A toothed belt drives the hollow input of the reducer that rolls a robot's forearm. This is the driven pulley. The datum is the end face of the reducer's input, with distances backward from it.

- Input: 63.96 mm outside, 46 mm bore, six M4 threads on a 55 mm circle. The reducer's fixed housing begins 8 mm ahead of the face.
- Belt: endless, HTD 5M, 15 mm wide, 320 mm long, its middle 11.5 mm back.
- Motor pulley: 30 teeth, flanges 51 mm across on both sides, axis 66.57 mm away.
- A fixed-size cable tube, 40 mm across, passes through the middle and turns at another speed.
- Motor torque: 2.4 N m, twice that for a second. Pulley speed: up to 2,300 rpm, reversing.
- 1,000 a year.

Belt length and centre distance give the tooth count. With 44 teeth the belt needs 133.1 + 185 + 1.9 = 320 mm. The pulley then turns 2.4 N m into 3.5 N m.

The part is turned from 6061-T6 and its grooves are milled; at twice the rated torque the belt pulls with only 200 N. The grooves' tips are rounded to R0.48 so that they do not cut the roots of the belt's teeth.

The toothed rim is 15.5 mm wide. One flange, 76 mm across, stands on the reducer's side and clears the motor pulley by 3 mm. The other side is open, so the endless belt slides on, and the motor pulley's two flanges keep it in line.

A recess 64 mm wide and 3 mm deep centres the pulley on the input. Six M4 x 25 screws pass through 19 mm of metal between grooves and bore. The 46 mm bore leaves 3 mm round the cable tube.

CAD program (CadQuery, mm):

```python
"""J4 pulley. z = 0 is its open end, where the screw heads bear; z runs toward the reducer, and the end face of the reducer's input lies at z = 19."""

import math
import cadquery as cq

X = cq.Vector(1, 0, 0)


def polar(r, angle):
    return r * math.cos(math.radians(angle)), r * math.sin(math.radians(angle))


LEAD = 0.5
M4_CLEARANCE = 4.5
J4_WAVE_BORE = 46
J4_WAVE_IN_D = 64
BELT_PITCH = 5
BELT_LAND = 0.57
PULLEY_TEETH = 30
J4_TEETH = 44
GROOVE_W = 3.3
GROOVE_DEPTH = 2.16
GROOVE_TIP_R, GROOVE_TIP_OVER = 0.48, 0.02  # ISO 13050 H5M; the radii run out just above the turned rim
J4_CENTRES = 66.57
J4_ANGLE = 57
J4_PULLEY_L, J4_PULLEY_FACE = 19, 15.5
J4_PULLEY_END = J4_PULLEY_L + 3
FLANGE_D = 76
BOLT_PCD, BOLT_COUNT = 55, 6


def pitch_r(teeth):
    return teeth * BELT_PITCH / (2 * math.pi)


def groove_centres(teeth):
    """The centres of a groove's bottom, on +x, and of the two tip radii that run out of it."""
    rim = pitch_r(teeth) - BELT_LAND
    bottom, tip, between = rim - GROOVE_DEPTH + GROOVE_W / 2, rim + GROOVE_TIP_OVER - GROOVE_TIP_R, GROOVE_W / 2 + GROOVE_TIP_R
    angle = math.degrees(math.acos((bottom ** 2 + tip ** 2 - between ** 2) / (2 * bottom * tip)))
    return X * bottom, [cq.Vector(*polar(tip, side * angle)) for side in (-1, 1)]


def rounded_grooves(teeth, phase, length):
    """HTD 5M grooves with their tips rounded, clear of the roots of the belt's teeth."""
    bottom, tips = groove_centres(teeth)
    inward = [(bottom - tip).normalized() for tip in tips]
    outward = [tip.normalized() for tip in tips]
    flanks = [tip + a * GROOVE_TIP_R for tip, a in zip(tips, inward)]
    lands = [tip + b * GROOVE_TIP_R for tip, b in zip(tips, outward)]
    middles = [tip + (a + b).normalized() * GROOVE_TIP_R for tip, a, b in zip(tips, inward, outward)]
    groove = (
        cq.Workplane("XY")
        .moveTo(flanks[0].x, flanks[0].y)
        .threePointArc(middles[0], lands[0])
        .lineTo(lands[0].x + 1, lands[0].y)
        .lineTo(lands[1].x + 1, lands[1].y)
        .lineTo(lands[1].x, lands[1].y)
        .threePointArc(middles[1], flanks[1])
        .threePointArc(bottom - X * (GROOVE_W / 2), flanks[0])
        .close()
        .extrude(length)
    )
    return cq.Workplane("XY").polarArray(0, phase, 360, teeth).eachpoint(groove.val())


J4_BELT_SLANT = math.degrees(math.asin((pitch_r(J4_TEETH) - pitch_r(PULLEY_TEETH)) / J4_CENTRES))
J4_PHASE = J4_ANGLE + 270 + J4_BELT_SLANT + math.degrees((polar(J4_CENTRES, J4_BELT_SLANT)[0] - BELT_PITCH / 2) / pitch_r(J4_TEETH))

rim_r = pitch_r(J4_TEETH) - BELT_LAND
flange_r = FLANGE_D / 2
bore_r = J4_WAVE_BORE / 2
seat_r = J4_WAVE_IN_D / 2

pulley = (
    cq.Workplane("XZ")
    .polyline([
        (bore_r + LEAD, 0),
        (rim_r - LEAD, 0),
        (rim_r, LEAD),
        (rim_r, J4_PULLEY_FACE),
        (flange_r - LEAD, J4_PULLEY_FACE),
        (flange_r, J4_PULLEY_FACE + LEAD),
        (flange_r, J4_PULLEY_END - LEAD),
        (flange_r - LEAD, J4_PULLEY_END),
        (seat_r + LEAD, J4_PULLEY_END),
        (seat_r, J4_PULLEY_END - LEAD),
        (seat_r, J4_PULLEY_L),
        (bore_r + LEAD, J4_PULLEY_L),
        (bore_r, J4_PULLEY_L - LEAD),
        (bore_r, LEAD),
    ])
    .close()
    .revolve(360, (0, 0, 0), (0, 1, 0))
)

pulley = pulley.cut(rounded_grooves(J4_TEETH, J4_PHASE, J4_PULLEY_FACE))

bolt_holes = (
    cq.Workplane("XY")
    .polarArray(BOLT_PCD / 2, 0, 360, BOLT_COUNT)
    .circle(M4_CLEARANCE / 2)
    .extrude(J4_PULLEY_L)
)

result = pulley.cut(bolt_holes)
```
